Rollers carry a tracked robot on the inside of its track chains, and guide the chains sideways. The same roller is wanted for every place in the track.

- Chain: ANSI C2060. The roller bears on the edges of the link plates, which are 2.4 mm thick and lie 9 mm from the pins' centre line. Over the pin ends the chain is 25.9 mm wide.
- Bearings: two 6202-2RS, 15 x 35 x 11 mm, on a fixed axle. Their outer faces are 38 mm apart.
- The frame plates are 72.5 mm apart.
- Worst load: 970 N on a road roller, and 1,710 N on the idler roller when the motor drives backward at its peak. The chain then pulls with 930 N on both sides of the idler, in directions 47° apart. In turns the chain also pulls sideways.
- Grit and water are always present, and nobody greases it.

Make 1,200 a year.

The load reaches this roller through two thin plate edges, together 4.8 mm wide. On a 48 mm tread, the idler's 1,710 N gives a contact pressure of 0.418 x √(356 x 210,000 / 24) = 738 MPa. Mild steel starts to yield below the surface at about 390 MPa, so I turn the roller from quenched and tempered 42CrMo4, which holds to about 1,080 MPa.

The tread is 27.5 mm wide, 0.8 mm more on each side than the chain over its pin ends. Flanges on both sides stand 8 mm high and hold the chain in turns. Their inner faces lean outward by 1 mm, so that a link that arrives off centre is led in. The pins pass 6 mm above the tread, where this lean brings the play beside each pin end to 1.6 mm.

The outer rings turn with the roller and would creep in a loose seat. Each end therefore has a press seat of 34.98 mm, 11 mm deep, against a shoulder left by the 31 mm through bore. Under the tread the wall is still 6.5 mm. The piece is symmetrical, so it fits either way round.

The part in CadQuery (millimetres):

```python
"""Roller."""

import cadquery as cq

LEAD_IN = 0.5
TREAD_D, TREAD_W, FLANGE_D, ROLLER_W, FLANGE_LEAN = 48, 27.5, 64, 38, 1
ROLLER_BEARING = (15, 35, 11, 21.4)
ROLLER_BORE = 31
ROLLER_FIT = 0.02
ROLLER_SEAT = ROLLER_BEARING[1] - ROLLER_FIT


def roller_outline():
    """From the middle to one end: tread, flange, and the seat of a 6202 bearing."""
    seat, end, c = ROLLER_SEAT / 2, ROLLER_W / 2, LEAD_IN
    return [(TREAD_D / 2, TREAD_W / 2), (FLANGE_D / 2, TREAD_W / 2 + FLANGE_LEAN), (FLANGE_D / 2, end - 1), (FLANGE_D / 2 - 1, end),
            (seat + c, end), (seat, end - c), (seat, end - ROLLER_BEARING[2]), (ROLLER_BORE / 2, end - ROLLER_BEARING[2])]


def make_roller():
    outline = roller_outline()
    return (
        cq.Workplane("XZ")
        .polyline(outline + [(r, -z) for r, z in outline[::-1]])
        .close()
        .revolve(360, (0, 0), (0, 1))
    )


result = make_roller()
```
